Thirty solar wafers are picked up at once by an alumina suction comb, and this piece joins the comb to the actuator that turns it over, spreading one suction port to all its blades. The actuator's flange, 60 × 150 mm, has a Ø7 port in its middle, with an FKM face seal round it, and two captive M8 screws at (−18, −62) and (18, 62) that project 10; the comb's root, also 60 × 150, lies 25 in front of it, with thirty Ø0.7 bores at 4.76 pitch along its long centreline. Comb and wafers weigh about 2.5 kg and turn through ±90° in clean air at 22 °C, and 120 pieces are needed a year.

Alumina is brittle and a poor place for threads, so the screws go into an aluminium block and the comb is bonded to its front face. The block is milled from 6061 to 60 × 150 × 25 and anodised.

A groove 8 wide and 5 deep in the bonded face becomes the gallery once the comb covers it. The outermost bores span 29 × 4.76 + 0.7 = 138.7, and the groove is 142 long, so it reaches them all. Thirty bores have 30 × 0.385 = 11.5 mm² together, against about 38 mm² in the Ø7 feed and 40 in the groove. The bores therefore do the throttling, and the end blades draw much like the middle ones.

The M8 threads are 14 deep for screws that project 10. Their core holes stop 7 short of the bonded face, so they can't leak into it.

The model, in FreeCAD:

```python
"""Comb manifold."""

import FreeCAD as App
import Part
from FreeCAD import Vector

UP = Vector(0, 0, 1)
BLADE_WIDTH = 60
COMB_BOLTS = [(-18, -62), (18, 62)]
COMB_HEIGHT = 150
COMB_ROOT, COMB_GALLERY, COMB_FEED, COMB_THREAD = 25, (8, COMB_HEIGHT - 8, 5), 7, (8, 1.25, 14)  # the gallery's width, length and depth


def drill(shape, starts, way, d, depth):
    return shape.cut([Part.makeCylinder(d / 2, depth, Vector(x, y, 0), way) for x, y in starts])


def tap(shape, starts, way, d, pitch, depth):
    """Blind threads, with the core hole three pitches deeper."""
    shape = drill(shape, starts, way, d, depth)
    return drill(shape, starts, way, round(d - pitch + 0.01, 1), depth + 3 * pitch)


def slot(length, width, z):
    r = width / 2
    y = length / 2 - r
    return Part.Face(Part.Wire([
        Part.LineSegment(Vector(r, -y, z), Vector(r, y, z)).toShape(),
        Part.Arc(Vector(r, y, z), Vector(0, y + r, z), Vector(-r, y, z)).toShape(),
        Part.LineSegment(Vector(-r, y, z), Vector(-r, -y, z)).toShape(),
        Part.Arc(Vector(-r, -y, z), Vector(0, -y - r, z), Vector(r, -y, z)).toShape(),
    ]))


def make_comb_manifold():
    width, length, depth = COMB_GALLERY
    manifold = Part.makeBox(BLADE_WIDTH, COMB_HEIGHT, COMB_ROOT, Vector(-BLADE_WIDTH / 2, -COMB_HEIGHT / 2, 0))
    manifold = manifold.cut(slot(length, width, COMB_ROOT).extrude(Vector(0, 0, -depth)))
    manifold = tap(manifold, COMB_BOLTS, UP, *COMB_THREAD)
    manifold = drill(manifold, [(0, 0)], UP, COMB_FEED, COMB_ROOT)
    return manifold.removeSplitter()


result = make_comb_manifold()
Part.show(result)
```
